On a robot's rotating column a cable conduit has to be held clear of a swinging balance cylinder. Design its support.

Take the column's axis on the deck as zero; x points backward, y to the side. The deck, of 213 mm radius, has a milled pad from x −135 to −5 and from y 135 outward, with M10 threads, 14 deep, at (−100, 168) and (−35, 186). The conduit's clamp must sit at (−225, 340), 265 mm above the deck. It has two M6 screws 84 mm apart in y, and the conduit runs along x.

The cylinder sweeps the space over the deck out to y 348, and comes as low as 20 mm above it. Forward of x −180 only fittings and the rod remain, out to y 271. Allow 100 N in any direction on the conduit, 36 mm above its seat. 300 a year.

The straight way from the pad to the clamp is barred by the cylinder, so the support has to go under it, up outside it and back in at the top.

One strip of 6 mm S355 does this with two folds. The foot runs level from the pad to y 405. With M10 cap heads it is 16 mm high, under the 20 mm that the cylinder leaves. The web rises there, more than 50 mm outside the cylinder, and leans forward as it goes up. The top folds back to y 288, 17 mm clear of the fittings.

The foot is 114 mm wide and the top 76. A side pull of 100 N bends the lower fold with 100 × 298 = 30 N m, or 44 MPa in 114 × 6 mm.

The sheet is tapped M6 for the clamp, since a nut under the top would be hard to reach.

CAD program (CadQuery, mm):

```python
"""Conduit bracket. x and y are the brief's; z = 0 lies 80 mm under the deck's milled pad."""

import cadquery as cq

CLEARANCE = {3: 3.4, 4: 4.5, 5: 5.5, 6: 6.6, 8: 9, 10: 11, 12: 13.5, 16: 17.5, 20: 22, 24: 26}
DECK_TOP = 80
HOOP_PAD, HOOP_SCREWS = (-135, -5, 135, 260), [(-100, 168), (-35, 186)]
CLAMP_SCREW_X = 42
HOOP_T, HOOP_R, HOOP_Y, HOOP_TOP, HOOP_END, HOOP_TOP_W = 6, 8, 405, 345, 288, 76  # the clamp on it stands beside the way of the balance cylinder

HOOP_CLAMP = (-225, 340)
CLAMP_HOLES = [(HOOP_CLAMP[0], HOOP_CLAMP[1] + v) for v in (-CLAMP_SCREW_X, CLAMP_SCREW_X)]

x0, x1, top = HOOP_PAD[0] + 8, HOOP_PAD[1] - 8, HOOP_CLAMP[0]
low, high, half = DECK_TOP + 30, HOOP_TOP - 30, HOOP_TOP_W / 2
outline = [(x0, 0), (x1, 0), (x1, low), (top + half, high), (top + half, 500), (top - half, 500), (top - half, high), (x0, low)]

# Folded sheet, seen along x
y0, y_in, y_out = HOOP_PAD[2] + 8, HOOP_Y - HOOP_T / 2, HOOP_Y + HOOP_T / 2
bend = HOOP_R + HOOP_T
y_bend = y_out - bend
sheet = (
    cq.Workplane("YZ")
    .moveTo(y0, DECK_TOP)
    .lineTo(y_bend, DECK_TOP)
    .tangentArcPoint((y_out, DECK_TOP + bend), relative=False)
    .lineTo(y_out, HOOP_TOP - bend)
    .tangentArcPoint((y_bend, HOOP_TOP), relative=False)
    .lineTo(HOOP_END, HOOP_TOP)
    .lineTo(HOOP_END, HOOP_TOP - HOOP_T)
    .lineTo(y_bend, HOOP_TOP - HOOP_T)
    .tangentArcPoint((y_in, HOOP_TOP - bend), relative=False)
    .lineTo(y_in, DECK_TOP + bend)
    .tangentArcPoint((y_bend, DECK_TOP + HOOP_T), relative=False)
    .lineTo(y0, DECK_TOP + HOOP_T)
    .close()
    .extrude(-300)
)

# Outline of the bracket, seen along y
plan = cq.Sketch().polygon(outline + outline[:1]).vertices().fillet(10)
blank = cq.Workplane("XZ").placeSketch(plan).extrude(-HOOP_Y - HOOP_T)

bracket = (
    sheet.intersect(blank)
    .copyWorkplane(cq.Workplane("XY", origin=(0, 0, DECK_TOP + HOOP_T)))
    .pushPoints(HOOP_SCREWS)
    .hole(CLEARANCE[10], HOOP_T)
    .copyWorkplane(cq.Workplane("XY", origin=(0, 0, HOOP_TOP)))
    .pushPoints(CLAMP_HOLES)
    .hole(6, HOOP_T)
)

result = bracket
```
